Needed: 400 pieces a year that join a small gearmotor's shaft to a wheel hub. Distances in mm from the gearbox face, along the shaft.
- Shaft: 4 diameter, ending at 14.5, with a flat from 4.5 on that leaves 3.5 across.
- Screw heads beside the shaft stand up to 4.4; nothing may rub on them.
- Hub: a hexagon pocket, 12.1 across flats with 2 mm corner radii, mouth at 21, floor at 28.
- An M4 screw comes through that floor on the axis, reaches 8 beyond it and pulls the hub tight.
- Load: 0.4 N m both ways, 17.5 N across the wheel's centre at 36, and 13 N along the shaft's direction at the wheel's rim, 30 from the axis.
- A technician must be able to take it off the shaft with a hex key. Dry indoor use.

The pocket calls for a 12 mm hexagon, which can be bought as bar. Free-cutting brass C360 saws, bores and taps easily, so only the ends need turning.

It is 21 mm long. Seated on the pocket's floor, it starts 7 mm from the gearbox, 2.6 mm clear of the screw heads, and covers 7.5 mm of shaft. The bore is reamed to 4 mm and runs 9.8 mm deep, so the shaft never bottoms. From the other end an M4 thread 10 mm deep takes the hub's screw.

Sharp hexagon corners would foul the pocket's radii. The last 8 mm is therefore turned to 13 mm across the corners, which passes them and still leaves the flats to drive.

An M3 set screw, 4 mm from the motor end, bears on the shaft's flat. The wall there is 4 mm thick, so the short screw lies wholly inside the hexagon.

CAD program (CadQuery, mm):

```python
"""Coupling. The motor's shaft enters at z = 0; the far end's corners are turned off to enter the hub."""

from math import sqrt
import cadquery as cq

TAP_DRILL = {2: 1.6, 2.5: 2.05, 3: 2.5, 4: 3.3}
COUPLING_AF, COUPLING_L, COUPLING_PLUG_D, COUPLING_PLUG_L, COUPLING_CHAMFER = 12, 21, 13, 8, 0.5
COUPLING_THREAD = 4
COUPLING_TAPPED = 10
COUPLING_REAMED = 9
SET_SCREW = 3
SET_SCREW_AT = 4
SHAFT_D = 4

corner_r, plug_r, c = COUPLING_AF / sqrt(3), COUPLING_PLUG_D / 2, COUPLING_CHAMFER
step = COUPLING_L - COUPLING_PLUG_L

turned = (
    cq.Workplane("XZ")
    .polyline([
        (SHAFT_D / 2, c),
        (SHAFT_D / 2 + c, 0),
        (corner_r - 2.5 * c, 0),
        (corner_r + c, 3 * c),
        (corner_r + c, step),
        (plug_r, step),
        (plug_r, COUPLING_L - 2 * c),
        (plug_r - 2 * c, COUPLING_L),
        (COUPLING_THREAD / 2, COUPLING_L),
        (COUPLING_THREAD / 2, COUPLING_L - COUPLING_TAPPED),
        (TAP_DRILL[COUPLING_THREAD] / 2, COUPLING_L - COUPLING_TAPPED),
        (TAP_DRILL[COUPLING_THREAD] / 2, COUPLING_REAMED + 1),
        (SHAFT_D / 2, COUPLING_REAMED + 0.8),
    ])
    .close()
    .revolve(360, (0, 0, 0), (0, 1, 0))
)

set_screw = (
    cq.Workplane("XZ", origin=(0, 0, SET_SCREW_AT))
    .circle(SET_SCREW / 2)
    .extrude(-COUPLING_AF)
)

coupling = (
    cq.Workplane("XY")
    .polygon(6, 2 * corner_r)
    .extrude(COUPLING_L)
    .intersect(turned)
    .cut(set_screw)
)

result = coupling
```
